- Encloses two timing gears and their oil at the end of a blower.
- Datum: joint face, midway between the shafts at X = ±62.5; Z outward, Y up.
- Gears 130 mm across turn between Z = 27 and 45. Their nuts, 47 mm over corners, reach Z = 57. The shaft at +X ends at Z = 59.6.
- The shaft at -X passes out, 28 mm in diameter, through a 28 x 40 x 7 lip seal. It ends at Z = 117.6 and must have 42 mm free outside.
- The joint's rim has an outer radius of 92 mm about the shafts, M8 threads at (±125.6, ±45.8) and (±45, ±78), and 8 mm dowels at (±140.5, 0).
- Bought fittings: M16 breather, M20 sight glass, M12 drain plug. Oil should wet the lowest teeth.
- Warm splashed oil inside, dust outside.
- Make 600 a year.

Free shaft length outside limits the depth, so the cover is shallow over the gears and rises only where the nuts need it. The main face is at Z = 55, and a dome over each shaft reaches Z = 72. That leaves 45 mm of the outgoing shaft free and about 2 mm inside, over the end of the other.

Sand-cast grey iron suits the shape, with a 7 mm wall, draft inside and out, and bosses for the fittings. Screws and dowels pass through columns inside the wall, which clear the gears by over 2 mm. The screw heads sit on seats at Z = 43.

The sight glass is centred at Y = -50. Oil to its middle covers the lowest 15 mm of the gears. The breather sits high at Y = 56, and three drains are in lugs underneath, at X = 0 and ±62.5, each with an M12 plug. One in the middle would empty only the middle of the cover: the columns at (±45, -78) stand against the wall and would hold back a pool up to 16 mm deep on each side, about 60 cm³ in all. All three plugs come out at an oil change. The dowel holes are 8.03 mm, so the cover slides off.

The model, in CadQuery:

```python
"""Gear cover."""

import cadquery as cq
from math import cos, radians, sin, tan

MODULE, TEETH = 2.5, 50  # of the two timing gears
CENTRES = MODULE * TEETH
PITCH_R = CENTRES / 2
DRAFT = 1.5
FILLET = 3
ROUND = 2
SEAL_SEAT = 7.3
SEAT_LEAD = 0.6
STUB_SEAL = (28, 40)
SUMP_R, COVER_DEPTH, COVER_ROUND = 92, 55, 15
COVER_WALL = 7
COVER_BOSS = 4
BOSS_RIM = 9
DOME, DOME_ROOM = (42, 29, 17), (38, 27.5, 14)  # over each locknut
COVER_TOP = COVER_DEPTH + COVER_BOSS
DOME_TOP = COVER_DEPTH + DOME[2]
COVER_SCREW_R, COVER_SCREW_ANGLE, COVER_SCREW_X, COVER_SEAT, COVER_BORE_D = 78, 36, 45, 43, 15
COLUMN_D, COLUMN_FILLET = 18, 5
BREATHER_AT, BREATHER_D, GLASS_AT, GLASS_D = (0, 56), 16, (0, -50), 20  # oil to the middle of the glass wets the teeth
DRAIN_D = 12
DRAIN_XS = (-PITCH_R, 0, PITCH_R)  # the lower columns part the last of the oil into three pools
DRAIN_Y = 99
DRAIN_Z = 20
SEAL_CLEAR = 6
COVER_SCREW = (8, 55)
CLEARANCE = {6: 6.6, 8: 9, 10: 11}
DOWEL_SLIP_D = 8.03


def round_ends(r, *angles):
    """Points at these angles on both round ends of an oval."""
    return [(side * (PITCH_R + r * cos(radians(a))), r * sin(radians(a))) for side in (1, -1) for a in angles]


SHAFTS = [(PITCH_R, 0), (-PITCH_R, 0)]
COVER_HOLES = round_ends(COVER_SCREW_R, -COVER_SCREW_ANGLE, COVER_SCREW_ANGLE)
COVER_HOLES += [(x * COVER_SCREW_X, y * COVER_SCREW_R) for y in (1, -1) for x in (-1, 1)]
COVER_DOWELS = round_ends(COVER_SCREW_R, 0)


def level(z):
    return cq.Workplane("XY", origin=(0, 0, z))


def oval(r):
    return level(0).slot2D(CENTRES + 2 * r, 2 * r)


def cones(points, z, r_bottom, r_top, height):
    """Upright cones standing on these points at height z."""
    cone = cq.Solid.makeCone(r_bottom, r_top, height)
    return level(z).pushPoints(points).eachpoint(lambda loc: cone.moved(loc), True)


def seal_lead_in(points, z, d):
    height = SEAT_LEAD / tan(radians(30))
    return cones(points, z - height, d / 2, d / 2 + SEAT_LEAD, height)


def lug(width, y0, y1, top):
    """A drafted block from y0 to y1."""
    return (
        level(0)
        .center(0, (y0 + y1) / 2)
        .rect(width, y1 - y0)
        .extrude(top, taper=DRAFT)
        .edges("not <Z")
        .fillet(ROUND)
    )


def sump_room():
    """The room inside the gear cover, which passes round a column at each screw and dowel."""
    height = COVER_DEPTH - COVER_WALL
    column_top_r = COLUMN_D / 2 + COVER_DEPTH * tan(radians(DRAFT))
    room = oval(SUMP_R - COVER_WALL).extrude(height, taper=DRAFT)
    room = room.cut(cones(COVER_HOLES + COVER_DOWELS, 0, COLUMN_D / 2, column_top_r, COVER_DEPTH))
    # the upright edges beside the columns, not those where the round ends begin
    room = (
        room.edges()
        .filter(lambda e: 1 < e.Center().z < height - 1 and abs(abs(e.Center().x) - PITCH_R) > 1)
        .fillet(2 * FILLET)
    )
    room = room.faces(">Z").edges().fillet(COLUMN_FILLET)
    room = room.union(cones(SHAFTS, height, *DOME_ROOM))
    return (
        room.edges()
        .filter(lambda e: e.geomType() == "CIRCLE" and DOME_ROOM[1] - 1 < e.radius() < DOME_ROOM[0] + 1)
        .fillet(FILLET)
    )


OIL_HOLES = {"breather": (BREATHER_AT, BREATHER_D), "sight glass": (GLASS_AT, GLASS_D)}


def gear_cover_outside():
    casting = oval(SUMP_R).extrude(COVER_DEPTH, taper=DRAFT).faces(">Z").edges().fillet(COVER_ROUND)
    for place, d in OIL_HOLES.values():
        r = d / 2 + BOSS_RIM
        casting = casting.union(cones([place], COVER_DEPTH, r, r - COVER_BOSS, COVER_BOSS))
    for x in DRAIN_XS:
        drain_lug = lug(2 * DRAIN_D, -DRAIN_Y, COVER_WALL - SUMP_R, DRAIN_Z + DRAIN_D)
        casting = casting.union(drain_lug.translate((x, 0, 0)))
        # where the drain lug meets the wall
        casting = casting.edges(
            cq.selectors.BoxSelector(
                (x - DRAIN_D - 1, -SUMP_R - 0.5, 1),
                (x + DRAIN_D + 1, -SUMP_R + 2, DRAIN_Z + DRAIN_D + 1),
            )
        ).fillet(FILLET)
    casting = casting.union(cones(SHAFTS, COVER_DEPTH, *DOME))
    return (
        casting.edges()
        .filter(lambda e: e.geomType() == "CIRCLE" and abs(e.radius() - DOME[0]) < 0.01)
        .fillet(FILLET)
    )


cover = gear_cover_outside().cut(sump_room())
cover = (
    cover.copyWorkplane(level(COVER_DEPTH))
    .pushPoints(COVER_HOLES)
    .cboreHole(CLEARANCE[COVER_SCREW[0]], COVER_BORE_D, COVER_DEPTH - COVER_SEAT, COVER_DEPTH)
)
cover = cover.copyWorkplane(level(COVER_DEPTH)).pushPoints(COVER_DOWELS).hole(DOWEL_SLIP_D, COVER_DEPTH)
cover = (
    cover.copyWorkplane(level(DOME_TOP))
    .pushPoints(SHAFTS[1:])
    .cboreHole(STUB_SEAL[1] - SEAL_CLEAR, STUB_SEAL[1], SEAL_SEAT, DOME_TOP)
)
cover = cover.cut(seal_lead_in(SHAFTS[1:], DOME_TOP, STUB_SEAL[1]))
for place, d in OIL_HOLES.values():
    cover = cover.copyWorkplane(level(COVER_TOP)).pushPoints([place]).hole(d, COVER_TOP)
cover = (
    cover.copyWorkplane(cq.Workplane("XZ", origin=(0, -DRAIN_Y, 0)))
    .pushPoints([(x, DRAIN_Z) for x in DRAIN_XS])
    .hole(DRAIN_D, 2 * DRAIN_D)
)

result = cover
```
